Under the main board of a mains power supply, soldered leads end 1.8 mm above an earthed steel floor, and a control card stands 2.4 mm, and the ends of its header's pins 1.65 mm, from the earthed left wall, where 2.5 mm would be needed in air. With x from the wall's inner face, y from the case's front and z from the floor's top, in mm, the board covers x 1.2 to 64.2, y 32 to 185.5 (from y 25.5 beyond x 42.2), and the card y 75.3 to 131.7 up to z 34.8; 4.2 mm posts stand at x,y 5.1,60.3; 60.3,29.5; 26.7,142; 5.1,181; 60.3,181 and 60.3,128. Further forward, the floor is cut away for the fan up to x 41 and y 29.3, the mains inlet reaches back to y 15.5, and the earth lead's post stands at x,y 61.2,22. A tab for the cover's top screw is bent in from the left wall at y 66 to 74, from z 35.6 up. Two heat pads, 11.5 x 7, must touch the floor at x 34.8 and 57.3, y 160, the air reaches 60 °C, and 200,000 sets are built a year.

A solid sheet has to make up for the missing air gap. Flame-retardant polycarbonate film of 0.25 mm does so and takes little of the 1.8 mm under the leads. It is cut on a steel-rule die, folded hot to a 1 mm inside radius, and glued down.

The upright side runs past both ends of the card and stands 1.5 mm higher than it, to z 36.3. Level with the card's top edge, it would leave only 2.4 mm of air past the film's upper edge, between the card and the bare wall, 0.1 mm too little. The extra height makes the gap 2.8 mm. Ahead of y 74.5 the upright side does end level with the card's top edge, to stay below the screw's tab. At this step, 0.8 mm ahead of the card, the gap is still over 2.5 mm.

Only the post at x 26.7 gets a round hole, 4.6 mm wide. Round holes for the posts at y 60.3 and 128 would leave strips of about 1.5 mm at the film's edges, which tear easily. Those two get slots open to the edge, and the film is cut back round the corner posts.

One window, open to the right, frees the floor under both heat pads with 1 mm to spare around them. Corners are rounded so that tears don't start there. At each end of the fold, at y 66.3 and 154, a half-round nick of 1 mm radius in the floor part keeps the inner corner from being sharp. The nicks bare a little of the floor at the film's edge, but no soldered lead ends within 4 mm of them. The inner corner of the upright side's step is rounded to 1 mm as well.

CAD program (OpenSCAD, mm):

```openscad
// Floor liner. Under the board and beside the control card.
//
// x starts at the left wall's outside and z at the floor's underside, so both read 0.8 more than in the brief.

$fn = 96;
eps = 0.01;

W = 68;
T = 0.8; // sheet
SEAM = 0.2;
PEG_Y = 154;
FILM = 0.25;
FAN_X = 21.6;
FAN_S = 40;
FAN_L = 28;
FAN_BAY = [FAN_X + FAN_S / 2 + SEAM, T + FAN_L + 0.5]; // floor and cover are cut away to this x and y
INLET_L = 15.5;
PCB_T = 1.6;
PCB_Z = 4;
PCB_TOP = PCB_Z + PCB_T;
PCB_X = [2, 65];
PCB_Y = [32, 185.5];
PCB_NOSE = [43, 25.5];
POSTS = [[5.9, 60.3], [61.1, 29.5], [27.5, 142], [5.9, 181], [61.1, 181], [61.1, 128]];
POST_D = 4.2;
// the heat pads' y, their two x, and their size before they are squeezed
RECTIFIER_Y = 160;
RECTIFIER_PAIRS = [35.6, 58.1];
GAP_PAD = [11.5, 7, 2.5];
CARD_H = 30;
TAB_REAR = 74; // the top screw's tab ends at this y

r = 1;
end = PCB_Y[1];
x = T + FILM + r;

// rectifier window
x0 = RECTIFIER_PAIRS[0] - GAP_PAD[0] / 2 - 1;
window = [W - x0, GAP_PAD[1] + 2];

// the fold's ends, and the nicks there
y0 = POSTS[0][1] + 6;
y1 = PEG_Y;
nick = 1;

// upright wall beside the card, 1.5 mm higher than the card
step = TAB_REAR + 0.5;
low = PCB_TOP + CARD_H;
top = low + 1.5;

function xy(c) = [c[0], c[1]];
function unit(v) = v / norm(v);

// Points of the right-angled corner b between its neighbours a and c.
function corner(a, b, c) =
    len(b) == 2 ? [b] :
    let (u = unit(xy(a) - xy(b)), v = unit(xy(c) - xy(b)), centre = xy(b) + b[2] * (u + v))
    [for (i = [0 : $fn / 4]) let (t = 360 * i / $fn) centre - b[2] * (v * cos(t) + u * sin(t))];

// A right-angled shape from corners [x, y] or [x, y, radius].
module outline(corners) {
    n = len(corners);
    polygon([
        for (i = [0 : n - 1])
            each corner(corners[(i + n - 1) % n], corners[i], corners[(i + 1) % n])
    ]);
}

module liner() {
    translate([0, 0, T])
        linear_extrude(FILM)
            difference() {
                outline([
                    [x, FAN_BAY[1] + 1],
                    [PCB_NOSE[0], FAN_BAY[1] + 1, 1],
                    [PCB_NOSE[0], INLET_L + 1, 1],
                    [POSTS[1][0] - 3.5, INLET_L + 1, 1],
                    [POSTS[1][0] - 3.5, POSTS[1][1] + 3.5, 2],
                    [PCB_X[1], POSTS[1][1] + 3.5, 1],
                    [PCB_X[1], POSTS[4][1] - 3.5, 1],
                    [POSTS[4][0] - 3.5, POSTS[4][1] - 3.5, 2],
                    [POSTS[4][0] - 3.5, end, 1],
                    [POSTS[3][0] + 3.5, end, 1],
                    [POSTS[3][0] + 3.5, POSTS[3][1] - 3.5, 2],
                    [x, POSTS[3][1] - 3.5]
                ]);

                // post hole, and slots open to the sides
                translate(POSTS[2])
                    circle(d = POST_D + 0.4);
                for (s = [[POSTS[0], 0], [POSTS[5], W]])
                    hull()
                        for (u = [s[0][0], s[1]])
                            translate([u, s[0][1]])
                                circle(d = POST_D + 1);

                // rectifier window
                translate([x0, RECTIFIER_Y - window[1] / 2])
                    offset(r = 1) offset(delta = -1)
                        square(window);

                // half-round nicks at the ends of the fold, against tears
                for (y = [y0 - nick, y1 + nick])
                    translate([x, y])
                        circle(nick);
            }
}

// bend and upright wall
module wall() {
    intersection() {
        translate([0, y1 + eps, 0])
            rotate([90, 0, 0])
                linear_extrude(y1 - y0 + 2 * eps)
                    outline([
                        [x + eps, T],
                        [T, T, r + FILM],
                        [T, top + eps],
                        [T + FILM, top + eps],
                        [T + FILM, T + FILM, r],
                        [x + eps, T + FILM]
                    ]);

        // ahead of the step the wall is only as high as the card, to stay below the screw's tab
        rotate([90, 0, 90])
            linear_extrude(x + 1)
                outline([
                    [y0, 0],
                    [y0, low, 2],
                    [step, low, 1],
                    [step, top, 0.4],
                    [y1, top, 2],
                    [y1, 0]
                ]);
    }
}

union() {
    liner();
    wall();
}
```
